A small indoor robot car has a box chassis. This plate closes it at top and bottom, so one design must serve both places. Datum: plate centre, x forward along the car, y to the left.

- Two upright side plates, 3 mm thick, at y ±38.1; each enters with 12 mm tabs at x 0 and ±66.7; the outer ones snap behind 3 mm.
- A 3 mm cross brace at x 0 with a 30 mm tab.
- As the deck: M3 screws at x -7.3 and 23.3, y ±14, and at (-1, 49); a 2.5 mm cable tie near (-20, 46) that holds a plug on the edge.
- A standard servo opening, 40.5 x 20 at x 48, holes on 48 x 10; eight 1.6 mm leads also pass there.
- At x ±82, a 3.2 x 11 slot and two 3.2 holes at y ±13 for a sensor bracket.
- Tyres: inner faces at y ±64, ends at x ±99; they must hit walls first.
- Load: 3 N near the front axle.
- 4,000 a year, no large mould.

Everything the plate has to do can be cut straight through a flat sheet, so it is laser-cut from 3 mm ABS and needs no mould. The 3 mm also suits the snap tabs.

The outline is 177 x 111 mm with cut corners. It stays 8.5 mm inside the tyres' faces and ends 10.7 mm short of them lengthways, so a wall meets rubber first. Tab slots are 12.3 x 3.3 mm, which gives 0.15 mm of play a side for hand assembly. M3 holes are 3.4 mm.

All holes appear in both plates. Some go unused in the floor, but there is one drawing and one spare. Two oval openings lie beyond the ends of the brace's slot. A servo's body, about 40 x 20 mm, fills the servo opening and would shut out the eight leads, so the opening has a bay in its right edge, 12 mm long and 7 mm deep, for their bundle of about 6 mm. The ovals can't take the leads: the cell box on the M3 screws at y ±14 covers the left one, and slides off over the right one for a change of cells. The box reaches forward to x 40, and the bay starts at x 42.

The box also covers the opening's rear 12 mm, 2.5 mm above the deck. A servo therefore hangs under the deck, its shaft up and at the front end, with 5 mm spacers on M2 screws between its ears and the deck. A common servo is about 37 mm tall and reaches about 8 mm above its ears, so its top lies level with the deck's (8 - 5 - 3 = 0). The floor plate is 39.6 mm below that, which leaves 2.6 mm under the servo. The screws' heads, 1.6 mm high, also fit under the box.

The weakest section for the load is at the centreline ahead of the servo opening, where 12.5 mm of plate is left. With 3 N midway between the side plates, stress is 3 x 76.2 / 4 / (12.5 x 3² / 6) = 3 MPa, far below what ABS bears.

The part in build123d (millimetres):

```python
"""Chassis plate."""

import functools
from build123d import *

WHEELBASE = 133.4
AXLE_X = WHEELBASE / 2
SHEET = 3
PLATE_L, PLATE_W, PLATE_CORNER = 177, 111, (10.5, 22)
SIDE_Y = 38.1
TAB_X = (-AXLE_X, 0, AXLE_X)
TAB_W, TAB_PLAY = 12, 0.3
BRACE_TAB = 30
TIE_SLOT = (3.2, 2.4)
PARK_X, PARK_TIE_AT = -8, 12  # the network lead's free plug on the deck's left edge, and its tie along it
SERVO_X, SERVO_OPENING = 48, (40.5, 20)  # takes a standard servo
SERVO_HOLES, SERVO_HOLE_D, SERVO_NOTCH = (48, 10), 2.2, (4.5, 2.2)
LEAD_BAY = (12, 7)  # in the servo opening's right edge, for the motor leads beside a servo
OVAL_Y, OVAL = 25.5, (26, 12.7)
END_X, END_SLOT, END_HOLE_Y, END_HOLE_D = 82, (3.2, 11), 13, 3.2  # for a sensor bracket
M3_CLEAR = 3.4
NET_PLUG = (11.7, 8, 22.5)
CELL_BOX_AT = (8, 10.5)
CELL_PITCH = 15.3
LID_HOLES = [at for x in (-CELL_PITCH, CELL_PITCH) for at in ((CELL_BOX_AT[0] + x, y) for y in (-14, 14))]  # on the deck; the heads lie between the cells
STALK_AT = (-1, 49)


def mirrored(x, y):
    return (x, -y), (x, y)


@functools.cache
def make_chassis_plate():
    x, y = PLATE_L / 2, PLATE_W / 2
    side = [(x - PLATE_CORNER[0], -y), (x, PLATE_CORNER[1] - y), (x, y - PLATE_CORNER[1]), (x - PLATE_CORNER[0], y)]
    with BuildPart() as plate:
        with BuildSketch() as outline:
            Polygon(*side, *[(-u, -v) for u, v in side], align=None)
            fillet(outline.vertices(), 2)
            with Locations(*[at for u in TAB_X for at in mirrored(u, SIDE_Y)]):
                Rectangle(TAB_W + TAB_PLAY, SHEET + TAB_PLAY, mode=Mode.SUBTRACT)
            Rectangle(SHEET + TAB_PLAY, BRACE_TAB + TAB_PLAY, mode=Mode.SUBTRACT)
            with Locations(*mirrored(0, OVAL_Y)):
                SlotOverall(*OVAL, mode=Mode.SUBTRACT)
            with Locations((SERVO_X, 0)):
                Rectangle(*SERVO_OPENING, mode=Mode.SUBTRACT)
                Rectangle(LEAD_BAY[0], SERVO_OPENING[1] / 2 + LEAD_BAY[1], align=(Align.CENTER, Align.MAX), mode=Mode.SUBTRACT)
                SlotOverall(SERVO_OPENING[0] + 2 * SERVO_NOTCH[0], SERVO_NOTCH[1], mode=Mode.SUBTRACT)
                with GridLocations(*SERVO_HOLES, 2, 2):
                    Circle(SERVO_HOLE_D / 2, mode=Mode.SUBTRACT)
            with Locations((END_X, 0), (-END_X, 0)):
                Rectangle(*END_SLOT, mode=Mode.SUBTRACT)
                with Locations(*mirrored(0, END_HOLE_Y)):
                    Circle(END_HOLE_D / 2, mode=Mode.SUBTRACT)
            with Locations((PARK_X - PARK_TIE_AT, y - NET_PLUG[1] - TIE_SLOT[1] / 2)):  # for the plug's tie
                Rectangle(*TIE_SLOT, mode=Mode.SUBTRACT)
            with Locations(*LID_HOLES, STALK_AT):
                Circle(M3_CLEAR / 2, mode=Mode.SUBTRACT)
        extrude(amount=SHEET)
    return plate.part


result = make_chassis_plate()
```
